In an emergency release for a cord-driven hand orthosis, two tubes end in a block that a pawl holds back. Freed, the block runs forward and both cords go slack.

Datum: midway between the cords, 12 mm behind the pawl's pivot axis; x toward the hand, z up.

- Tubes: 4 mm outside, 2 mm bore, entering from behind at y = ±3.5, z = 0. Each pushes forward with up to 84 N. The 0.5 mm cords run on through the block.
- Tunnel: 14.6 mm wide, z from −3.8 to 5.3. A 3 mm cross pin at x = −18, z = 3.7 closes it behind; a shoulder at x = 78 ends it in front.
- Pawl: 14 mm wide, pivot at z = 8.6. Its end face has a 14 mm radius about the pivot and reaches down to z = 3.
- Held, the load must neither lift the pawl nor jam it.
- From held to released, the cords need at least 75 mm of slack.
- Drawing the tubes back must latch it again.
- Ten a year.

Both tubes together push with 168 N, all of it on the pawl. The step that the pawl bears on is therefore curved about the pawl's own pivot, at 14.05 mm. The force then points through the pivot, with no tendency to lift or lock the pawl. The contact is 2 mm high and 14 mm wide: 168 / 28 = 6 MPa, easy for sintered PA12.

The block is 16 × 14 × 8.5 mm, with 0.3 mm of play on each side in the tunnel. Its length leaves 0.5 mm before the rear pin, so it can be drawn back just far enough for the pawl to drop in. Forward it runs 78 mm to the shoulder, which covers the 75 mm.

Each tube is glued into a seat 4.2 mm wide and 8 mm deep. It bears on a shoulder round a 1.4 mm hole for the cord: 84 N on 9.4 mm² of tube end is 9 MPa. The block's outside edges have 0.4 mm chamfers, except at the step.

The part in CadQuery (millimetres):

```python
"""Release slider."""

import cadquery as cq

TUBE_SEAT = 4.2
SEAT_DEPTH = 8
LEAD_IN = 0.3
CORD_WAY = 1.4
RELEASE_PITCH = 7
RELEASE_PLAY = 0.3
SLIDER = (16, 14)
SLIDER_Z = (-3.5, 5)
GATE_AXIS = (12, 8.6)
GATE_REACH = 14
GATE_BITE = 2

RELEASE_LINES = {"thumb": -RELEASE_PITCH / 2, "index": RELEASE_PITCH / 2}

(length, width), (low, high) = SLIDER, SLIDER_Z
part = (
    cq.Workplane("XY", origin=(-length / 2, 0, low))
    .box(length, width, high - low, centered=(True, True, False))
    .edges()
    .chamfer(0.4)
)

# The face that the gate bears on is curved about the gate's pivot, so the load neither lifts nor jams it
gate = (
    cq.Workplane("XZ")
    .moveTo(*GATE_AXIS)
    .circle(GATE_REACH + 0.05)
    .extrude(width, both=True)
    .intersect(
        cq.Workplane("XY", origin=(0, 0, high - GATE_BITE - RELEASE_PLAY))
        .box(length, 2 * width, length, centered=(True, True, False))
    )
)
part = part.cut(gate)

tube_end = cq.Plane(origin=(-length, 0, 0), xDir=(0, 1, 0), normal=(-1, 0, 0))
part = (
    part.copyWorkplane(cq.Workplane(tube_end))
    .pushPoints([(y, 0) for y in RELEASE_LINES.values()])
    .cboreHole(CORD_WAY, TUBE_SEAT, SEAT_DEPTH)
)

# The lead-in of each bore
part = part.faces("<X or >X").edges("%CIRCLE").chamfer(LEAD_IN)

result = part
```
